- Glossy lid over the keypad and height knob of a robotic mower. Users open it with one finger, by about 90 degrees.
- Datum: the hinge axis, which runs across the mower.
- Hinge: slots for 6 mm pins in the surrounding ring, open from below, from the opening's edge to 56 mm from the middle. A post 52.5 mm from the middle carries each pin. The ring is fitted after the lid.
- Opening: an oval 102 mm wide, whose nose lies 263 mm ahead of the axis. A fixed panel begins 17.6 mm behind it and stops the open lid.
- Two posts carry the shut lid 193 mm ahead, 13 mm up, 47.8 mm to each side.
- Below: a knob 54 mm across, centred 41 mm ahead, its top 13 mm up. The rim round it, 88 mm across, ends 1.5 mm below the axis. For the lid's tail, the floor 6 mm below the axis is open from 14 mm ahead to 24 mm behind, 101 mm wide.
- The surface outside must run on from the ring; along the middle it lies 15 to 22 mm above the axis.
- Sun, rain, knocks. 60,000 a year.

The lid is the most visible surface, and it gets knocked when open. PC gives gloss from the mould and is tough. The plate is a shallow vault 2.8 mm thick, which clears the knob and sheds rain. Concentric ripples less than 1 mm deep run round a flat spot 60 mm ahead of the hinge.

A round notch of 17 mm radius in the nose lets a finger under the edge. Nothing latches the lid; its own weight keeps it on the two posts.

Ribs along both sides rest on those posts, and two cross ribs stiffen the hinge end. The front one backs the plate where its outer face meets the fixed panel, at 91 degrees. The lid's centre of mass is then about 19 mm behind the pins, so on level ground it stays open.

Ribs of 2.2 to 2.3 mm or lugs of 2.8 mm on the 2.8 mm plate would leave sink marks in the gloss; the limit there is 1.4 mm, half the plate. So the ribs are 1.3 to 1.4 mm thick where they meet it, and about 1 mm at their deepest. The side ribs run on past the pins and reach 5.5 mm below the axis. Behind each pin a round lug, 8.5 mm across, thickens the rib to 1.9 mm; it ends more than 6 mm below the plate, and the rear cross rib braces it.

The 6 mm pins are moulded on these lugs, which saves a separate axle. They point sideways, so each needs a slide, which forms the lug too. The rest is drawn straight up, with the parting along the vault's edge. At a sharp corner PC can crack when the open lid is knocked. So each pin leaves its lug, each lug its rib and each rib the plate with a radius of 0.6 mm; at the pins, the gap to the ring, about 1 mm, has room for it.

CAD program (CadQuery, mm):

```python
"""Hatch, the lid. x runs rearward from the mower's drive axle and z up from the lawn; the hinge axis lies at x = 163, z = 197."""

import math
import cadquery as cq

THIN = 2.5
DRAFT = 0.7
SMALL_ROOT = 0.6
HATCH_OVAL = (-99.5, 237, 50, 55, 67)
PLATFORM_Z = 191  # the floor that the ring stands on
HATCH_X, HATCH_Z, HATCH_SLOPE, HATCH_R, HATCH_CAMBER_R = 69, 218, 0.032, 2550, 500
HATCH_SEAM_X, HATCH_GAP, NOTCH_X, NOTCH_R, NOTCH_RIM = 180, 1.2, -95, 17, (1.8, 0.6)
RIPPLE_X, BADGE_R, RIPPLE_R, RIPPLE_PITCH, RIPPLE_H = 103, 14, 54, 10, 0.5
HINGE_X = 163
HINGE_Z = 197
HINGE_D = 6
HATCH_REST, HATCH_STOP_X = (-30, 47.8, 210), 152
HATCH_RIB, HATCH_LUG_D = 1.45, 8.5  # the ribs taper to less than half the plate's thickness where they meet it
FAR = 500


def tan(degrees):
    return math.tan(math.radians(degrees))


def polar(r, degrees):
    return r * math.cos(math.radians(degrees)), r * math.sin(math.radians(degrees))


def notch_cone(r, z0, z1, draft):
    """A round plug on the notch's axis, of radius r at z0, that narrows toward z1."""
    profile = [(0, z0), (-r, z0), (-r + (z1 - z0) * tan(draft), z1), (0, z1)]
    return cq.Workplane("XZ", origin=(NOTCH_X, 0, 0)).polyline(profile).close().revolve(360, (0, 0, 0), (0, 1, 0))


def rib_prism(length, width, x, y, z0, z1):
    """A rib drawn down from z0 to z1; it narrows on the way."""
    return cq.Workplane("XY", origin=(x, y, z0)).rect(length, width).extrude(z1 - z0, taper=0.55)


def sharp_edges(part, where):
    """The sharp inside corners of a part whose middles lie in the place given."""
    sides, found = [(face, face.Edges()) for face in part.Faces()], []
    for edge in part.Edges():
        middle = edge.positionAt(0.5)
        if not where(middle):
            continue
        faces = [face for face, edges in sides if any(edge.isSame(e) for e in edges)]
        if len(faces) == 2:
            a, b = (face.normalAt(middle) for face in faces)
            # beside an inside corner, a step out of one face and into the other stays in the material
            if a.cross(b).Length > 0.3 and part.isInside(middle + (a - b) * 0.02):
                found.append(edge)
    return found


def ring_edge(ring):
    """Half a ring, from y = 0 to y = 0, square to the middle plane at both ends."""
    tangents = [cq.Vector(0, ring[1].y, 0), cq.Vector(0, -ring[-2].y, 0)]
    return cq.Edge.makeSpline(ring, tangents=tangents, parameters=list(range(len(ring))), scale=False)


def band(*rings):
    edges = [ring_edge(r) for r in rings]
    if len(edges) == 2:
        faces = [cq.Face.makeRuledSurface(*edges)]
    else:
        faces = cq.Solid.makeLoft([cq.Wire.assembleEdges([e]) for e in edges]).Faces()
    return [*faces, *(f.mirror("XZ") for f in faces)]


def cap(ring):
    half = ring_edge(ring)
    return cq.Face.makeFromWires(cq.Wire.assembleEdges([half, half.mirror("XZ")]))


def closed(*faces):
    return cq.Solid.makeSolid(cq.Shell.makeShell(list(faces)))


def level(ring, z):
    return [cq.Vector(p.x, p.y, z) for p in ring]


STATIONS = 44
SHARES = [k / STATIONS for k in range(STATIONS + 1)]


def oval_wire(oval):
    nose, tail, half, front, back = oval
    arcs = [
        cq.Edge.makeEllipse(a, half, cq.Vector(x, 0, 0), cq.Vector(0, 0, 1), cq.Vector(1, 0, 0), start, start + 90)
        for x, a, start in ((nose + front, front, 90), (tail - back, back, 0))
    ]
    side = cq.Edge.makeLine(cq.Vector(nose + front, half, 0), cq.Vector(tail - back, half, 0))
    return cq.Wire.assembleEdges([arcs[0], side, arcs[1]])


def oval_ring(oval, out, z):
    """A ring that lies out beyond the oval at the height z."""
    wire, ring = oval_wire(oval), []
    forward = wire.positionAt(0).x < wire.positionAt(1).x
    for share in SHARES:
        place = share if forward else 1 - share
        point, way = wire.positionAt(place), wire.tangentAt(place)
        spot = point + cq.Vector(-way.y, way.x, 0) * (out if forward else -out)
        ring.append(cq.Vector(spot.x, spot.y if 0 < share < 1 else 0, z))
    return ring


def hatch_z(x, y):
    return HATCH_Z - HATCH_SLOPE * (x - HATCH_X) - (x - HATCH_X) ** 2 / (2 * HATCH_R) - y * y / (2 * HATCH_CAMBER_R)


def under_hatch(depth, rippled=False):
    """All that lies under the hatch's vault, to depth under its skin."""

    def badge(x):
        return hatch_z(RIPPLE_X, 0) + x * (hatch_z(RIPPLE_X + 1, 0) - hatch_z(RIPPLE_X - 1, 0)) / 2

    def wave(r):
        if not rippled:
            return 0
        fade = (1 - (r - BADGE_R) / (RIPPLE_R - BADGE_R)) ** 0.7
        return RIPPLE_H * (math.cos(2 * math.pi * (r - BADGE_R) / RIPPLE_PITCH) - 1) * fade

    def circle(r, lift=0, flat=False):
        spots = [polar(r, 180 - 15 * k) for k in range(13)]
        return [
            cq.Vector(
                RIPPLE_X + x,
                y if 0 < k < 12 else 0,
                (badge(x) if flat else hatch_z(RIPPLE_X + x, y)) - depth + lift,
            )
            for k, (x, y) in enumerate(spots)
        ]

    if rippled:
        radii = [BADGE_R + RIPPLE_PITCH * k / 4 for k in range(round(4 * (RIPPLE_R - BADGE_R) / RIPPLE_PITCH) + 1)]
    else:
        radii = [BADGE_R, (BADGE_R + RIPPLE_R) / 2, RIPPLE_R]
    middle = [circle(r, wave(r), r == BADGE_R) for r in radii]
    outer = [circle(RIPPLE_R + 40 * k) for k in range(5)]
    foot = level(outer[-1], 140)
    return closed(cap(middle[0]), *band(*middle), *band(*outer), *band(outer[-1], foot), cap(foot))


def hatch_plate():
    foot, top = (oval_ring(HATCH_OVAL, out, z) for out, z in ((0.2, PLATFORM_Z), (-0.3, HATCH_Z + 5)))
    return (
        cq.Workplane(obj=closed(cap(foot), *band(foot, top), cap(top)))
        .intersect(under_hatch(0, True))
        .cut(under_hatch(THIN + 0.3))
    )


hatch = hatch_plate().cut(
    cq.Workplane("XY").box(100, 200, 100, centered=False).translate((HATCH_SEAM_X - HATCH_GAP / 2, -100, 150))
)

# the notch and its raised rim
wide, high = NOTCH_RIM
rim = (
    cq.Workplane("XY", origin=(NOTCH_X, 0, HATCH_Z - 3))
    .polyline([(0, 0), polar(40, -87), polar(40, 0), polar(40, 87)])
    .close()
    .extrude(7, taper=5)
    .intersect(notch_cone(NOTCH_R + wide + 0.3, HATCH_Z - 3, HATCH_Z + 4, 5))
    .intersect(cq.Workplane(obj=under_hatch(-high)).cut(under_hatch(1)))
)
hatch = hatch.union(rim).cut(notch_cone(NOTCH_R, HATCH_Z - 8, HATCH_Z + 4, DRAFT))

# ribs, lugs and pins; the lugs stand on the side ribs, clear of the glossy plate
x, y, z = HATCH_REST
vault = under_hatch(1.2)
for rib_x in (HINGE_X, HATCH_STOP_X):
    hatch = hatch.union(rib_prism(HATCH_RIB, 2 * y, rib_x, 0, HATCH_Z, HINGE_Z + 1).intersect(vault))

side_view = (
    cq.Workplane("XZ")
    .polyline(
        [
            (x - 10, 230),
            (x - 10, z),
            (x + 30, z),
            (HATCH_STOP_X - 4, HINGE_Z - 1),
            (HINGE_X - 3, HINGE_Z - 5.5),
            (HINGE_X + 7, HINGE_Z - 5.5),
            (HINGE_X + 7, 230),
        ]
    )
    .close()
    .extrude(FAR, both=True)
)
for side in (1, -1):
    rib = rib_prism(HINGE_X - x + 14, HATCH_RIB, (HINGE_X + x - 2) / 2, side * y, HATCH_Z, HINGE_Z - 7)
    hatch = hatch.union(rib.intersect(vault).intersect(side_view))
    for d, end in ((HATCH_LUG_D, 49.2), (HINGE_D, 54)):
        hatch = hatch.union(
            cq.Workplane(
                obj=cq.Solid.makeCylinder(
                    d / 2, end - y, cq.Vector(HINGE_X, side * y, HINGE_Z), cq.Vector(0, side, 0)
                )
            )
        )

hatch = hatch.solids()
roots = sharp_edges(hatch.val(), lambda p: p.x > NOTCH_X + 2 * NOTCH_R)
hatch = hatch.newObject(roots).fillet(SMALL_ROOT)  # the roots of lugs and pins too

result = hatch
```
